On a tracked firefighting robot, a threaded rod pushes the track's front idler forward to tension the track. This part is the abutment that the rod's nut pushes against.

- It sits between two parallel steel plates, 8 mm thick with 28 mm between them, and keeps them at that distance. Each plate has a reamed 13 mm hole on a common axis.
- The M12 rod crosses that axis at right angles, midway between the plates, and must slide freely through the part.
- A nut with a 24 mm washer bears on the side that faces the idler.
- Load along the rod: 10 kN, from both runs of the track at peak pull.
- The part must line itself up with the rod at assembly.
- Mud, water and grit; 200 a year.

The part is a short trunnion. It can turn in the two plate holes until it faces the rod, so the rod isn't bent.

It is turned from C45 bar: a body 30 across and 28 long between shoulders that space the plates, with a 13 mm spigot at each end. The spigots are 7.5 long and so stay just inside the 8 mm plates. A hole right through is threaded M8, for screws that hold the plates on. The finished part is zinc-plated against rust.

The spigots carry the load. With the bore taken out, each has 82 mm², so 10 kN gives 10,000/(2 × 82) = 61 MPa in shear. Bending at the shoulder adds about 100 MPa, which C45 bears easily.

A 12.5 mm cross hole lets the M12 rod slide. One flat, milled 12 mm from the axis, gives the washer a seat 18 mm wide. On the round body it would touch along a line only.

The part in CadQuery (millimetres):

```python
"""Tension block."""

import cadquery as cq

LINK_IN = 14
TRUNNION_D = 30
TRUNNION_FLAT = 12
JACK_ROD = (12, 160)
PIVOT_SPIGOT = 13
SPIGOT_L = 7.5


def pin(d, half, chamfer):
    """A round piece along z, centred on the origin, its ends chamfered."""
    return (
        cq.Workplane("XY", origin=(0, 0, -half))
        .circle(d / 2)
        .extrude(2 * half)
        .edges("%CIRCLE")
        .chamfer(chamfer)
    )


def make_tension_block():
    """A trunnion between two plates: the M12 rod slides through it, and the nut bears on its flat. z runs along the spigots, x towards the idler."""
    trunnion = pin(TRUNNION_D, LINK_IN, 0.3)
    spigots = pin(PIVOT_SPIGOT - 0.04, LINK_IN + SPIGOT_L, 0.4)
    flat = (
        cq.Workplane("XY", origin=(TRUNNION_FLAT, 0, 0))
        .box(TRUNNION_D - TRUNNION_FLAT, 2 * TRUNNION_D, 2 * LINK_IN, centered=(False, True, True))
    )
    bore = cq.Workplane("XY").circle(8 / 2).extrude(TRUNNION_D, both=True)
    rod_hole = cq.Workplane("YZ").circle((JACK_ROD[0] + 0.5) / 2).extrude(TRUNNION_D, both=True)
    return trunnion.union(spigots).cut(flat).cut(bore).cut(rod_hole)


result = make_tension_block()
```
